Two fans stand just behind the slotted front wall of an instrument. They must draw room air through the slots, not warm air from inside the case. Design whatever closes the gap around them.

Datum: the point midway between the fans' axes, y across and z up.
- Fans: 60 mm square with 4 mm corners, 25 mm deep, axes at y ±30.5. Their front faces stand 2.5 mm behind the flat wall.
- Above, the shell's rim lies at z 33.5, square to the wall.
- Free room: to y ±82 at the sides and down to z −46.
- The wall's slots lie within y ±60 and from z −32 to 26.

Fan positions vary by some tenths of a millimetre, and the fans shouldn't pass their hum to the wall. There is no load beyond the fans' slight suction. Room temperature; 150 a year.

The gap is only 2.5 mm and varies, and hum mustn't cross it. A soft frame does both, so this is a ring of foam, die cut from 12 mm sheet in one stroke.

The window is 121 × 60 mm with 4 mm corners, the outline of both fans together. The 1 mm slit between the fans stays open and leaks a little. Of the 12 mm depth, 3.5 mm stand out in front of the fans. The wall squeezes them to the 2.5 mm of the gap, so the foam still touches it when the gap is some tenths wider. The other 8.5 mm lie round the fans' sides and give a surface to bond to, so no bracket or screw is needed.

At the sides and below, the border is 6 mm wide. The lowest slots reach 2 mm below the window, which leaves 4 mm of border to seal against the wall. Above, the shell's rim is only 3.5 mm from the fans, so the border fills just that and ends against the rim. The outside is therefore 133 × 69.5 mm, and the window sits off its middle: the narrow border goes up.

CAD program (CadQuery, mm):

```python
"""Fan collar, about the brief's datum: x is the brief's y, y is its z, and z runs from the collar's rear face toward the wall."""

import cadquery as cq

SIDES = (-1, 1)
SHEET = 1.5
FAN_SIZE = 60
FAN_CORNER = 4
FOOT_H = 8
PILLAR_L = 80
FLOOR = FOOT_H + SHEET
UNDER_RIM = FLOOR + PILLAR_L
MODULE_FANS = [(s * 30.5, 56) for s in SIDES]
COLLAR_T, COLLAR_W = 12, 6

(y, z), fan_top = MODULE_FANS[1], MODULE_FANS[1][1] + FAN_SIZE / 2
window = 2 * y + FAN_SIZE, FAN_SIZE
height = UNDER_RIM - fan_top + FAN_SIZE + COLLAR_W

opening = (
    cq.Workplane("XY")
    .box(*window, COLLAR_T, centered=(True, True, False))
    .edges("|Z")
    .fillet(FAN_CORNER)
)
collar = (
    cq.Workplane("XY", origin=(0, UNDER_RIM - z - height / 2, 0))
    .box(window[0] + 2 * COLLAR_W, height, COLLAR_T, centered=(True, True, False))
    .edges("|Z")
    .fillet(2)
    .cut(opening)
)

result = collar
```
